The discharge head of a chip conveyor needs a roof that also carries the hinges of its front flap and the inner feet of its gearmotor. With x in mm from the head's front, y from the centre plane toward the drive and heights from the casing's underside, it rests on two side walls whose top edges are at 188 and whose outer faces are 593 apart, and ends at a cross bar at x = 440 whose top is at 191. Three hinges take M4 screws at x = 10, 17.5 to each side of y = -267, 0 and 267; two motor studs with 8 mm spigots stand at x = 220 and 350, y = 250, over brackets that reach 70 in from the wall, and a jammed drive can lift one of them with 1,400 N. Chips and coolant pass below; 200 a year.

A flat plate is enough, because the brackets under the studs take the motor's lift to the side wall. It is S235, laser-cut with its eight holes, so hinges and motor are placed by the same cut.

The thickness of 3 brings the top from the walls' edges at 188 up to 191, flush with the cross bar. The plate is 440 x 593, so it covers both walls' edges and can be welded along them and along the bar.

Six holes of 4.4 take the hinges' M4 screws in a row 10 behind the front edge. Two of 8.2 take the studs' spigots, which are plug welded from below. When the drive jams, the plate round each hole is sheared with up to 1,400 / (π x 8.2 x 3) = 18 MPa.

CAD program (CadQuery, mm):

```python
"""Head top. z = 0 is its upper face, 191 above the casing's underside."""

import cadquery as cq

PLATE = 3
SHEET = 2
WIDTH = 597
SIDE_Y = WIDTH / 2 - SHEET  # outer face of a side plate
BAR_X = 440
HEAD_X = 285
HINGES_Y, HINGE_SCREW_X, HINGE_SCREWS_Y = (-267, 0, 267), 10, (-17.5, 17.5)
SHOULDER_Y = 345
FEET = [(x, y) for y in (-95, -30) for x in (-65, 65)]  # from the shoulder of the output shaft
STUD_HOLE = 8.2
M4_CLEAR = 4.4

top = (
    cq.Workplane("XY")
    .rect(BAR_X, 2 * SIDE_Y, centered=(False, True))
    .extrude(-PLATE)
    .pushPoints([(HINGE_SCREW_X, y + dy) for y in HINGES_Y for dy in HINGE_SCREWS_Y])
    .hole(M4_CLEAR)
    .pushPoints([(HEAD_X + x, SHOULDER_Y + y) for x, y in FEET[:2]])
    .hole(STUD_HOLE)
)

result = top
```
